A small aircraft's tail sits on a carbon tube that must come out of the foam body by hand. This piece holds the tube. Distances in mm aft of the tube's front end, which rests on it.

- Tube: 12 outside, 10.5 inside. It has a notch in its underside 1.9 wide and 7 long, and a 2.6 cross hole at 26, turned 45 degrees from upright, its upper end to the aircraft's left.
- A hand-turned collar closes the grip. When tight it begins at 15, with an M16 x 1 thread for 7.5, then a cone from 14.6 across at 24.5 to 13.2 at 30.5.
- Foam surrounds the piece from 29 ahead to 13 aft. It comes in an upper and a lower half. At 15 ahead it is 50 wide; at 13 aft, 25 wide and 24.5 high.
- A servo plug, 7.9 x 2.6, passes through.
- The tail bends the tube with about 1 Nm here. The tube may neither turn nor creep out.
- 5,000 a year.

The grip must spring open and shut many times, so the piece is nylon. It is injection moulded as a drafted blank, and a lathe then cuts the M16 x 1 thread.

Two crossed slits, 1.2 mm wide and 10.5 mm deep, make four jaws. Outside they taper from 15 to 13.8 mm over the last 5 mm, where the collar's cone presses them onto the tube. A key 1.7 mm wide enters the tube's notch and stops it turning. Two jaws carry studs 0.4 mm high that click into the cross hole; once the collar is tight they can't spring out.

The tube stands on a flange 28 x 19 x 2 mm. Its 9.7 mm hole passes the plug, whose diagonal is 8.3 mm.

Foam is soft, so 1 Nm needs length and area. Two prongs reach 23 mm forward, each a flat blade crossed by a rib 16 mm high, and bear both up and sideways. How much the glued foam holds is to be tested.

The model, in build123d:

```python
"""Boom socket. X runs to the aircraft's left, Y aft and Z up; the tube's front end lies at Y = 195."""

import math
from build123d import *

DRAFT = 1
FIT = 0.1
SOCKET_FLANGE, SOCKET_Y, PRONG_L, RIB_X, RIB_H = (28, 19, 2), 195, 23, (9.6, 11.4), 16
BOOM_D = 12
BOOM_BORE = 10.5
THREAD_D, THREAD_Y, JAW_Y, JAW_TIP_D, SLIT, SLIT_L = 16, (208.5, 218), 223, 13.8, 1.2, 10.5
KEY_W = 2
KEY_L = 6
STUD_Y = 221
STUD_D = 2.4
STUD_H = 0.4
STUD_ANGLE = 45
SIDES = (1, -1)


def tan(degrees):
    return math.tan(math.radians(degrees))


def oblong(x0, x1, y0, y1):
    return [(x0, y0), (x1, y0), (x1, y1), (x0, y1)]


def grown(points, by):
    turn = math.copysign(1, sum(a[0] * b[1] - a[1] * b[0] for a, b in zip(points, points[1:] + points[:1])))
    normals = [Vector(b[1] - a[1], a[0] - b[0]).normalized() * turn for a, b in zip(points, points[1:] + points[:1])]
    return [Vector(*p) + (m + n) * (by / (1 + m.dot(n))) for p, m, n in zip(points, normals[-1:] + normals, normals)]


def prism(points, z0, z1, draft=0, plane=Plane.XY):
    """The outline, true at height 0, drawn out from z0 to z1; its walls lean outward from height 0 by the draft."""
    levels = [z0, 0, z1] if z0 < 0 < z1 and draft else [z0, z1]
    return Solid.make_loft([Wire.make_polygon([plane.from_local_coords((p.X, p.Y, z)) for p in grown(points, abs(z) * tan(draft))]) for z in levels], ruled=True)


def pocket(points, floor, mouth, draft=DRAFT, plane=Plane.XY):
    """The outline, true at its floor, widening toward its mouth."""
    return prism(points, *sorted((0, mouth - floor)), draft, plane.offset(floor))


def peg(x, y, d, tip, root, draft=DRAFT / 2, plane=Plane.XY):
    """A round boss or core pin, of diameter d at its tip and thicker toward its root."""
    way = plane.z_dir * math.copysign(1, root - tip)
    return Solid.make_cone(d / 2, d / 2 + abs(root - tip) * tan(draft), abs(root - tip), Plane(plane.from_local_coords((x, y, tip)), z_dir=way))


def about(x, y, size, gap=0):
    return oblong(x - size[0] / 2 - gap, x + size[0] / 2 + gap, y - size[1] / 2 - gap, y + size[1] / 2 + gap)


ACROSS = Plane((0, 0, 0), x_dir=(1, 0, 0), z_dir=(0, -1, 0))  # x and z of the airframe; heights run forward
KEY_Z = -BOOM_D / 2
STUD_PLANE = Plane(Pos(0, STUD_Y, 0) * Rot(0, STUD_ANGLE, 0))


def stud_grooves():
    """Two grooves from the flange to the studs, left by the blade that forms their catches."""
    across = Plane(STUD_PLANE.origin, x_dir=STUD_PLANE.x_dir, z_dir=(0, -1, 0))
    return pocket(about(0, 0, (STUD_D + 3 * FIT, BOOM_D + 0.55)), 0, STUD_Y - SOCKET_Y + SOCKET_FLANGE[2] + 1, DRAFT / 2, across)


NUT_CORE_D = THREAD_D - 1
blank_d = THREAD_D

width, height, thick = SOCKET_FLANGE
y0, r, thread, (start, end) = SOCKET_Y, BOOM_D / 2, THREAD_D / 2, THREAD_Y
with BuildPart() as socket:
    with BuildSketch():  # barrel, M16 x 1 thread turned from a drafted blank, and the jaws as the collar shuts them on the boom
        Polygon((r + 0.02, y0), (thread + 0.35, y0), (thread + 0.18, start), (blank_d / 2, start), (thread, end), (NUT_CORE_D / 2, end), (JAW_TIP_D / 2, JAW_Y),
                (r + 0.2, JAW_Y), (r - 0.01, JAW_Y - 0.5), (r - 0.04, JAW_Y - 3), (r + 0.23, end - 1), align=None)
    revolve(axis=Axis.Y)
    for a, b in ((SLIT / 2, THREAD_D), (THREAD_D, SLIT / 2)):
        add(pocket(oblong(-a, a, -b, b), SLIT_L - JAW_Y, -JAW_Y - 1, plane=ACROSS), mode=Mode.SUBTRACT)
    # Flange, key and the ribbed prongs that carry the tail's moment into the foam
    with BuildSketch(ACROSS.offset(-y0)):
        RectangleRounded(width, height, 1.5)
        Circle(BOOM_BORE / 2 - 0.4, mode=Mode.SUBTRACT)  # passes the elevator servo's plug
    extrude(amount=thick)
    add(stud_grooves(), mode=Mode.SUBTRACT)
    add([peg(0, 0, STUD_D - 2 * (STUD_H + 0.2) * tan(30), way * (r - STUD_H), way * (r + 0.35), 30, STUD_PLANE) for way in SIDES])
    add(pocket(oblong(1.5 * FIT - KEY_W / 2, KEY_W / 2 - 1.5 * FIT, KEY_Z - 0.3, KEY_Z + 0.9), -KEY_L - y0, -y0, plane=ACROSS))
    for side in SIDES:
        for (x0, x1), half in (((7, width / 2 - 0.3), 1), (RIB_X, RIB_H / 2)):
            add(pocket(oblong(*sorted((side * x0, side * x1)), -half, half), thick + PRONG_L - y0, thick - y0, DRAFT / 2, ACROSS))

result = socket.part
```
